Six AA cells (14.3 x 50.3 mm) and a switch board have to sit on the deck of a remote-controlled truck, under a cover 30 mm above it. The cells lie side by side on a 15.8 mm pitch, in series, with bought contacts that need 55 mm from wall to wall. Four 5 mm friction pins with snap lips stand up from the deck at ±40 mm lengthwise and ±40 mm across, counted from the middle of the cells, and want holes 7.8 mm deep. The board, 52 x 21 mm, belongs at the truck's right end of the row. Two 2.2 x 6.5 mm screws hold it, 22.5 mm to either side of its middle and 7 mm outward; its three sockets stand 18 mm apart, 5.5 mm inward of the middle. Its slide switch faces outward. A flat lid, held by two more such screws 31.6 mm from the middle, covers the cells only, so that they can be changed with every wire in place. One tray is needed.

Changing cells without touching a wire calls for two rooms. A partition divides the tray into 55 x 94.8 mm for the cells and 55 x 22.5 mm for the board, and the lid ends at it. The battery's wires pass through a notch in the partition, low enough to lie under the lid.

The tray is 18 mm high, so the cells are enclosed and the cover stays clear. Walls and floor are 1.5 mm. Five low ribs between the cells keep them on their pitch.

The deck pins lie outside the walls, so four tabs, 5 mm thick, reach out to them and end in round feet 7.8 mm high, where the pins' lips catch. The lid's screws go into posts on the outside of the long walls, clear of the cells. Two bosses and two slim posts carry the board 8 mm up, and the end wall is cut down to that level for the switch.

A single tray pays for no mould. It is sintered in PA12, open side up. Turned over, it sheds the powder from both rooms; a 1.7 mm drill, turned by hand, clears the four blind screw holes.

The part in build123d (millimetres):

```python
"""Battery tray. Six cells side by side, and a room for the switch board at the -Y end."""

from functools import cache
from build123d import *

U = 8  # pitch of holes and studs
GAP = 0.1  # the wires' notch goes this far below the contacts' tops
THICK = 7.8
HOLE, COUNTERBORE, COUNTERBORE_DEPTH = 4.9, 6, 0.8  # a counterbore of 6.2 leaves too thin a rim
BUSH = 7.2
BAR = 3.2
WALL = 1.5
PILOT = 1.7
BOSS = 5
SHORT_SCREW = 6.5
CELL_D, CELL_LONG, CELL_PITCH, CELLS = 14.3, 50.3, 15.8, 6  # IEC LR6 (AA)
BOX_HALF = 29
BOX_HIGH = 18
BOX_END = 27
POWER_BOARD_Z = 8
POWER_SCREWS = ((-22.5, -7), (22.5, -7))
POWER_SOCKETS = ((-18, 5.5), (0, 5.5), (18, 5.5))
SWITCH_AT = (0, -7)


@cache
def pin_hole():
    """A deck pin's hole along Z, with a counterbore at each end."""
    seat = THICK / 2 - COUNTERBORE_DEPTH
    half = [(HOLE / 2, seat), (COUNTERBORE / 2, seat), (COUNTERBORE / 2, THICK / 2), (0, THICK / 2)]
    with BuildPart() as hole:
        with BuildSketch(Plane.XZ):
            Polygon(*[(r, -z) for r, z in half[::-1]], *half, align=None)
        revolve(axis=Axis.Z)
    return hole.part


CELLS_HALF = CELLS * CELL_PITCH / 2
POWER_BOARD_Y = -CELLS_HALF - WALL - (BOX_END - 3 * WALL) / 2
BOX_FEET = [(x, y) for x in (-5 * U, 5 * U) for y in (-5 * U, 5 * U)]
LID_SCREWS = [(-BOX_HALF - 2.6, 0), (BOX_HALF + 2.6, 0)]
FOOT_THICK = 5
CONTACT_HIGH = 11
CONTACT_TOP = WALL + CELL_D / 2 + CONTACT_HIGH / 2


def boss(diameter, high, foot=0):
    """A round post along Z."""
    with BuildPart() as part:
        with BuildSketch(Plane.XY.offset(foot)):
            Circle(diameter / 2)
        extrude(amount=high - foot)
    return part.part


def pilot(deep):
    """The hole for a screw, from z = 0 down."""
    with BuildPart() as hole:
        Cylinder(PILOT / 2, deep, align=(Align.CENTER, Align.CENTER, Align.MAX))
    return hole.part


near, far = -CELLS_HALF - BOX_END + WALL, CELLS_HALF + WALL
with BuildPart() as tray:
    with BuildSketch():
        with Locations((0, (near + far) / 2)):
            Rectangle(2 * BOX_HALF, far - near)
    extrude(amount=BOX_HIGH)
    with Locations(*LID_SCREWS):
        add(boss(BUSH, BOX_HIGH))
        with Locations((0, 0, BOX_HIGH)):
            add(pilot(SHORT_SCREW), mode=Mode.SUBTRACT)
    with BuildSketch():
        with Locations(*[(x * 0.85, y) for x, y in BOX_FEET]):
            Rectangle(2.5 * U - 0.6, U + 2)
    extrude(amount=FOOT_THICK)
    with BuildSketch(Plane.XY.offset(BOX_HIGH)):
        Rectangle(2 * (BOX_HALF - WALL), 2 * CELLS_HALF)
        with Locations((0, POWER_BOARD_Y)):
            Rectangle(2 * (BOX_HALF - WALL), BOX_END - 3 * WALL)
    extrude(amount=WALL - BOX_HIGH, mode=Mode.SUBTRACT)
    with BuildSketch(Plane.XY.offset(BOX_HIGH)):
        with Locations((SWITCH_AT[0], near)):
            Rectangle(2 * U, 3 * WALL)  # the switch looks out through the end wall
    extrude(amount=POWER_BOARD_Z - BOX_HIGH, mode=Mode.SUBTRACT)
    with BuildSketch(Plane.XY.offset(BOX_HIGH)):
        with Locations((BOX_HALF - WALL - 1.6, -CELLS_HALF - WALL / 2)):
            Rectangle(3, 3 * WALL)  # the battery's wires pass under the lid
    extrude(amount=CONTACT_TOP - GAP - BOX_HIGH, mode=Mode.SUBTRACT)
    with BuildSketch(Plane.XY.offset(WALL)):
        with GridLocations(0, CELL_PITCH, 1, CELLS - 1):
            Rectangle(CELL_LONG - 14, 1)
    extrude(amount=CELL_D / 2 + 1)
    with Locations(*BOX_FEET):
        add(boss(U, THICK, 1))
        with Locations((0, 0, THICK / 2)):
            add(pin_hole(), mode=Mode.SUBTRACT)
    with Locations(*[(x, POWER_BOARD_Y + y) for x, y in POWER_SCREWS]):
        add(boss(BOSS, POWER_BOARD_Z, 1))
        with Locations((0, 0, POWER_BOARD_Z)):
            add(pilot(SHORT_SCREW - 0.5), mode=Mode.SUBTRACT)
    with Locations(*[(x, POWER_BOARD_Y + POWER_SOCKETS[0][1]) for x in (-10, 10)]):
        add(boss(BAR, POWER_BOARD_Z, 1))

result = tray.part
```
